- One of three planets in the first stage of a track drive.
- Meshes with a sun of 14 teeth, shifted +0.2, and inside a ring of 82 teeth, whose tooth spaces are shifted −0.2 like this planet's teeth. Module 2.5, pressure angle 20 degrees; its axis is 60 mm from theirs.
- Runs on a needle cage, K30 × 37 × 16, round a 30 mm pin.
- Stands between two cheeks 20.5 mm apart, with a hardened washer, 30 × 47 × 1 mm, at each side.
- Each mesh pushes with 3.7 kN, and the pin takes 7.3 kN. The teeth are bent one way by the sun and the other way by the ring.
- Up to about 1,800 rpm at the sun, in gear oil.
- 300 a year.

The sun and ring leave room for (82 − 14) / 2 = 34 teeth. The sun's +0.2 shift is answered by −0.2 here, which keeps the axes at 60 mm.

I choose 16MnCr5, case hardened, because one piece must serve as gear and bearing. The needles run straight on its 37 mm bore. A separate outer ring would cost room and another fit.

The gear is 18 mm wide, which leaves 0.25 mm of play beside each washer. The load on its teeth is 3,700 / (18 × 2.5) = 82 MPa, or about 210 at the root with a form factor of 2.6. That suits a hardened tooth, even one bent both ways. Between bore and tooth roots the rim is 20 mm thick, so it stays round under the needles.

The teeth are hobbed before hardening. Bore and faces are ground afterwards, and the bore's edges have a 0.5 mm chamfer to let the needle cage in.

The part in FreeCAD (millimetres):

```python
"""Input planet."""

import math
import FreeCAD as App
import Part
from FreeCAD import Vector

MODULE = 2.5
PLANET_TEETH = (34, 32)
PRESSURE_ANGLE = 20
SUN_SHIFT = 0.2
BACKLASH = 0.15
PLANET_BS = (18, 46)
PLANET_BORES = (37, 45)


def polar(r, angle):
    return Vector(r * math.cos(math.radians(angle)), r * math.sin(math.radians(angle)), 0)


def tooth_flank(module, teeth, shift, thinner, root, tip):
    """Radius and half angle of an involute tooth at the foot, the middle and the top of its flank."""
    pressure, r = math.radians(PRESSURE_ANGLE), module * teeth / 2
    base = r * math.cos(pressure)
    involute = lambda angle: math.tan(angle) - angle
    half = (module * (math.pi / 2 + 2 * shift * math.tan(pressure)) - thinner) / (2 * r) + involute(pressure)
    foot, top = max(base, r - root * module), r + tip * module
    return [(at, math.degrees(half - involute(math.acos(base / at)))) for at in (foot, 0.58 * foot + 0.42 * top, top)]


def gear_outline(module, teeth, shift=0, thinner=BACKLASH, root=None, tip=None):
    """Involute teeth, the first on the x axis; root and tip in modules from the pitch circle."""
    root, tip = (1.25 - shift, 1 + shift) if root is None else (root, tip)
    flank, floor, edges = tooth_flank(module, teeth, shift, thinner, root, tip), module * (teeth / 2 - root), []
    for k in range(teeth):
        at, step = 360 * k / teeth, 360 / teeth
        rise, fall = [polar(r, at - a) for r, a in flank], [polar(r, at + a) for r, a in flank]
        gap = [polar(floor, at + a) for a in (flank[0][1], step / 2, step - flank[0][1])]
        edges += [Part.Arc(*rise), Part.Arc(rise[2], polar(flank[2][0], at), fall[2]), Part.Arc(*fall[::-1])]
        if flank[0][0] > floor + 1e-6:
            next_foot = polar(flank[0][0], at + step - flank[0][1])
            edges += [Part.LineSegment(fall[0], gap[0]), Part.Arc(*gap), Part.LineSegment(gap[2], next_foot)]
        else:
            edges.append(Part.Arc(*gap))
    return Part.Face(Part.Wire([e.toShape() for e in edges]))


teeth = PLANET_TEETH[0]
shift = -SUN_SHIFT
bore = PLANET_BORES[0]
start = 0
end = PLANET_BS[0]

wheel = gear_outline(MODULE, teeth, shift).translated(Vector(0, 0, start)).extrude(Vector(0, 0, end - start))
wheel = wheel.cut(Part.makeCylinder(bore / 2, end - start + 2, Vector(0, 0, start - 1)))
rims = [e for e in wheel.Edges if isinstance(e.Curve, Part.Circle) and abs(e.Curve.Radius - bore / 2) < 1e-6]
wheel = wheel.makeChamfer(0.5, rims)

result = wheel
Part.show(result)
```
